This liner cushions a wearer's left shank inside a stiff cuff that can push with 200 N, forward or back. The cuff's hollow is a cone of 60 mm radius at the datum height, widening upward by 3.5°. From its middle line on the outer side of the leg it reaches 136° to the rear and 108° to the front, and from about 90 mm below the datum to 66 mm above. Its edges are hard and must not touch the leg. Two upright strips of hook tape, 20 mm wide, stand inside it 70° to the rear and 55° to the front. The liner has to pull off for washing, and open far enough to let the leg in. Two a year.

Soft foam sheet, 6 mm thick, is cut flat and pressed into the cuff, where it takes the cone's shape. No forming tool is needed, and a worn pad is quick to replace.

Thickness leaves a space of 54 mm radius at the datum. The cuff presses hardest at the front, where it ends at 108° and backs the foam over only some 71 mm of width and 145 mm of height. There 200 N is about 20 kPa. A closed-cell foam gives little at that, so 6 mm is enough; an open-cell one would be pressed nearly flat.

The outline runs past the cuff all round, because the hard edges are what hurt. It reaches 160° to the rear and 135° to the front, and stands out about 6 to 8 mm above the cuff and 8 to 15 mm below it. The free ends are only foam and fold back as the leg goes in. Corners are rounded to about 14 mm so that they do not curl.

There are no holes: loop tape stuck to the outside meets the hook strips.

CAD program (CadQuery, mm):

```python
"""Left shank pad."""

import math
import cadquery as cq

SHELL_T = 5
PAD_T = 6
PAD_CORNER = 14
SHANK_FORM = (65, 3.5)
SHANK_PAD = [(-160, -96, 54), (-80, -104, 60), (0, -94, 72), (70, -104, 64), (135, -100, 54)]


def form_axis(form):
    radius, taper = form
    lean = math.radians(taper)
    return cq.Vector(-radius, 0, 0), cq.Vector(-math.sin(lean), 0, math.cos(lean))


def on_form(form, turn, z, out=0):
    """A point carried round the form's axis by turn."""
    origin, direction = form_axis(form)
    move = cq.Location(origin) * cq.Location(cq.Vector(0, 0, 0), direction, turn) * cq.Location(origin * -1)
    return cq.Vector(*(move * cq.Location(cq.Vector(out, 0, z))).toTuple()[0])


def edges_at(form, rows, corner, turn):
    (a, low0, high0), (b, low1, high1) = next((pair for pair in zip(rows, rows[1:]) if turn <= pair[1][0]), rows[-2:])
    blend = (1 - math.cos(math.pi * (turn - a) / (b - a))) / 2
    from_end = math.radians(min(turn - rows[0][0], rows[-1][0] - turn)) * form[0]
    rounding = corner - math.sqrt(corner**2 - max(0.85 * corner - from_end, 0) ** 2)
    return low0 + (low1 - low0) * blend + rounding, high0 + (high1 - high0) * blend - rounding


def sheet_round(form, rows, outer, thickness, corner):
    """A sheet that lies round a form, with its outer face at outer."""  # a pad is cut flat and takes this shape in its shell
    first, last = rows[0][0], rows[-1][0]
    origin, direction = form_axis(form)
    near = [math.degrees(corner * share / form[0]) for share in (-0.05, 0, 0.1, 0.25, 0.45, 0.7, 1)]
    count = math.ceil(math.radians(last - first - 2 * near[-1]) * form[0] / 11)
    turns = [first + a for a in near] + [first + near[-1] + (last - first - 2 * near[-1]) * k / count for k in range(1, count)] + [last - a for a in near[::-1]]

    low, high = min(row[1] for row in rows) - 5, max(row[2] for row in rows) + 5
    sheet = (
        cq.Workplane("XZ")
        .moveTo(outer - thickness / 2, (low + high) / 2)
        .rect(thickness, high - low)
        .revolve(last - first, (origin.x, origin.z), (origin.x + direction.x, origin.z + direction.z))
        .rotate(origin.toTuple(), (origin + direction).toTuple(), first)
    )
    for edge, way in ((0, -1), (1, 1)):
        rails = [
            cq.Edge.makeSpline([on_form(form, turn, edges_at(form, rows, corner, turn)[edge], out) for turn in turns], parameters=turns)
            for out in (outer - thickness - 5, outer + 5)
        ]
        waste = cq.Solid.extrudeLinear(cq.Face.makeRuledSurface(*rails), direction * (60 * way))
        sheet = sheet.cut(cq.Workplane(obj=waste))
    return sheet


SHANK_PAD_SHEET = (SHANK_FORM, SHANK_PAD, -SHELL_T, PAD_T, PAD_CORNER)


def make_right_shank_pad():
    return sheet_round(*SHANK_PAD_SHEET)


part = make_right_shank_pad()

result = part.mirror("YZ")
```
